Inside a webcam's closed, tilting head, the camera board gives off about 0.5 W that must reach the housing. Origin on the lens axis at the tilt axis; x to the right, y up, z to the subject.

- Board: back face at z = 2.8. A soft pad, 7 mm square and 1.3 thick, may lie on it from x = -4 to 3. A socket stands on it from x = 3.4.
- Screw bosses: faces at z = 1.8, at (-3, ±8.6), for 1.4 mm screws from behind.
- Housing: left wall inside at x = -12, back cover inside at z = -12.8. Gap filler can join surfaces up to 1 mm apart.
- The part also carries a balance weight, 10 mm across and 2.2 g, as far back as possible at x = -3, held by one M1.6 screw.
- 200,000 a year.

One bent strip can touch the board, the side wall and the back cover in turn, so the plate is stamped from 0.8 mm aluminium 5052-H32, which takes the two 90° bends at a 1 mm inner radius.

The web lies on the bosses at z = 1.8 and squeezes the pad from 1.3 to 1.0 mm. It ends at x = 3.0, just short of the socket. The side leg runs within 0.85 mm of the wall and the back leg 0.8 mm from the cover, both within the filler's reach.

The strip is 12 mm wide. Even if all 0.5 W ran 25 mm along it, the drop would be 0.5 × 0.025 / (138 × 9.6e-6) = 9 K, and much of the heat leaves earlier by the side. Two ears reach the screw bosses. A 1.8 mm hole in the back leg takes the screw that holds the weight against its inner face.

CAD program (build123d, mm):

```python
"""Heat plate. Takes the sensor's heat round the head's side to the back, and carries the counterweight"""

import math
from build123d import *

ADD = Mode.ADD
CUT = Mode.SUBTRACT
CLEAR_D = 1.8
SMALL_CLEAR = 1.6
BULKHEAD_Z = (3.6, 4.8)
CAMERA_BOARD_T = 0.8
CAMERA_BOARD_Z = BULKHEAD_Z[0] - CAMERA_BOARD_T
HEAT_SCREW_AT = [(-3, -8.6), (-3, 8.6)]
PAD_GAP = 1.0
HEAT_T, HEAT_BEND, HEAT_HALF, HEAT_EAR = 0.8, 1.0, 6, 2.2
HEAT_LEFT, HEAT_RIGHT, HEAT_BACK, HEAT_TAB = -11.3, 3.0, -12.0, 1.0
HEAT_Z = CAMERA_BOARD_Z - PAD_GAP
WEIGHT_X = -3


def tan(degrees):
    return math.tan(math.radians(degrees))


def polar(r, degrees):
    return r * math.cos(math.radians(degrees)), r * math.sin(math.radians(degrees))


def polygon(points, plane=Plane.XY):
    """A face through (u, v) or (u, v, corner radius)."""
    face = Face(Wire.make_polygon([p[:2] for p in points]))
    for p in points:
        if len(p) == 3:
            face = face.fillet_2d(p[2], [min(face.vertices(), key=lambda v: math.dist((v.X, v.Y), p[:2]))])
    return plane * face


def level(z):
    return Plane.XY.offset(z)


def pegs(points, d, root, tip, draft=0.0, mode=ADD, plane=Plane.XY):
    """Round bosses or holes from root to tip along the plane's normal: d across at the tip, wider at the root by the draft."""
    wide = d / 2 + abs(tip - root) * tan(draft)
    for x, y in points:
        at = Plane(plane.from_local_coords((x, y, root)), plane.x_dir, plane.z_dir * math.copysign(1, tip - root))
        add(Solid.make_cone(wide, d / 2, abs(tip - root), at) if draft else Solid.make_cylinder(d / 2, abs(tip - root), at), mode=mode)


def holes(points, d, z0, z1, plane=Plane.XY):
    pegs(points, d, z0, z1, mode=CUT, plane=plane)


def strip(start, heading, t, legs, bends, r):
    """The side outline of a bent strip: its right face starts at start; bends to the left are positive, with inner radius r."""
    p, right, left = Vector(*start), [], []
    side = lambda a: Vector(*polar(1, a + 90))
    first = (p, p + side(heading) * t)
    for leg, bend in zip(legs, [*bends, 0]):
        q = p + Vector(*polar(leg, heading))
        right.append(Edge.make_line(p, q))
        left.append(Edge.make_line(p + side(heading) * t, q + side(heading) * t))
        p = q
        if bend:
            reach = r + t if bend > 0 else -r
            centre, angles = p + side(heading) * reach, (heading, heading + bend / 2, heading + bend)
            right.append(Edge.make_three_point_arc(*(centre - side(a) * reach for a in angles)))
            left.append(Edge.make_three_point_arc(*(centre - side(a) * (reach - t) for a in angles)))
            heading += bend
            p = centre - side(heading) * reach
    return Face(Wire([*right, *left, Edge.make_line(*first), Edge.make_line(p, p + side(heading) * t)]))


HEAT_OUT = HEAT_BEND + HEAT_T
HEAT_LEGS = (HEAT_RIGHT - HEAT_LEFT - HEAT_OUT, HEAT_Z - HEAT_BACK - 2 * HEAT_OUT, HEAT_TAB - HEAT_LEFT - HEAT_OUT)


def heat_outline(left):
    """The heat plate's web with its two ears, as far as left."""
    x, y = HEAT_SCREW_AT[1]
    half = [(HEAT_RIGHT, HEAT_HALF, 1), (x + HEAT_EAR, HEAT_HALF, 0.6), (x + HEAT_EAR, y + HEAT_EAR, 1.8), (x - HEAT_EAR, y + HEAT_EAR, 1.8), (x - HEAT_EAR, HEAT_HALF, 0.6), (left, HEAT_HALF)]
    return half + [(p[0], -p[1], *p[2:]) for p in half[::-1]]


with BuildPart() as plate:
    extrude(polygon(heat_outline(HEAT_LEFT + HEAT_OUT), level(HEAT_Z - HEAT_T)), HEAT_T, dir=(0, 0, 1))
    extrude(Plane.XZ * strip((HEAT_LEFT + HEAT_OUT + 1, HEAT_Z), 180, HEAT_T, (1, *HEAT_LEGS[1:]), (90, 90), HEAT_BEND), HEAT_HALF, both=True)
    holes(HEAT_SCREW_AT, SMALL_CLEAR, 0, HEAT_Z)
    holes([(WEIGHT_X, 0)], CLEAR_D, HEAT_BACK, HEAT_BACK + HEAT_T)

result = plate.part
```
